A robot's forearm needs a shaft from a gear at its rear to a reducer at its front. Two more shafts run inside it; the larger is 32 mm in diameter and turns at its own speed.

Measured forward from the rear end of the gear's bore:

- gear bore 50, from 0 to 79, keyed, with a set screw at 15 opposite the key;
- reducer input bore 50, from 605 to 685, keyed, with a shoulder at 685;
- nothing may stick out behind 0, where another bearing sits.

Both keys are 8 × 5 × 32 and lie on the same side, in keyways 2.4 mm deep in the hubs. The hubs carry their own bearings and must slide on by hand. Peak torque is 83 N m, reversing, at about 1,000 rpm. It runs dry and enclosed. 150 a year.

A tube is the only form that lets the inner shafts through. I take 50 × 40 in 42CrMo4: it fits both bores with little machining and leaves 4 mm all round the 32 mm shaft.

Torsion is low, 83 N m × 25 / 362,000 mm⁴ = 6 MPa. The keyseats govern, as each is sunk 2.8 mm into a 5 mm wall and leaves 2.2. That is why the flat 5 mm key suits, where a taller one would cut deeper. At peak it presses on the seat's side with 3.3 kN / 67 mm² = 49 MPa.

The tube is sawn to 681 mm and lies from 3 to 684, clear of the bearing behind and of the shoulder ahead. The keyseats are centred at 37 and 655. Only the ends are ground, to 49.95 over 84 and 86 mm, so the hubs slide on. The middle stays as drawn. A drawn tube of 50 may come 0.2 mm under size, and its ends would then not clean up at 49.95, so I order it at 50.1 to 50.5.

The model, in CadQuery:

```python
"""J4 shaft. z runs forward; the rear end of the gear's bore lies at z = 225."""

import cadquery as cq

SLIP_PLAY = 0.05

# DIN 6885 parallel key, on the +x side of its shaft.
width, height, length, sunk = 8, 5, 32, 2.8

J4_AT = 880
J4_TUBE = (50, 40)

# Tube along z, with ground lands and keyseats.
outside, inside = J4_TUBE
z0, z1 = 228, J4_AT + 29
lands = (84, 86)
keys_z = (262, J4_AT)
land_d = outside - SLIP_PLAY

section = [
    (inside / 2, z0),
    (land_d / 2, z0),
    (land_d / 2, z0 + lands[0]),
    (outside / 2, z0 + lands[0]),
    (outside / 2, z1 - lands[1]),
    (land_d / 2, z1 - lands[1]),
    (land_d / 2, z1),
    (inside / 2, z1),
]

keys = (
    cq.Workplane("YZ", origin=(outside / 2 - sunk, 0, 0))
    .pushPoints([(0, z) for z in keys_z])
    .slot2D(length, width, 90)
    .extrude(height)
)

result = (
    cq.Workplane("XZ")
    .polyline(section)
    .close()
    .revolve(360, (0, 0, 0), (0, 1, 0))
    .cut(keys)
)
```
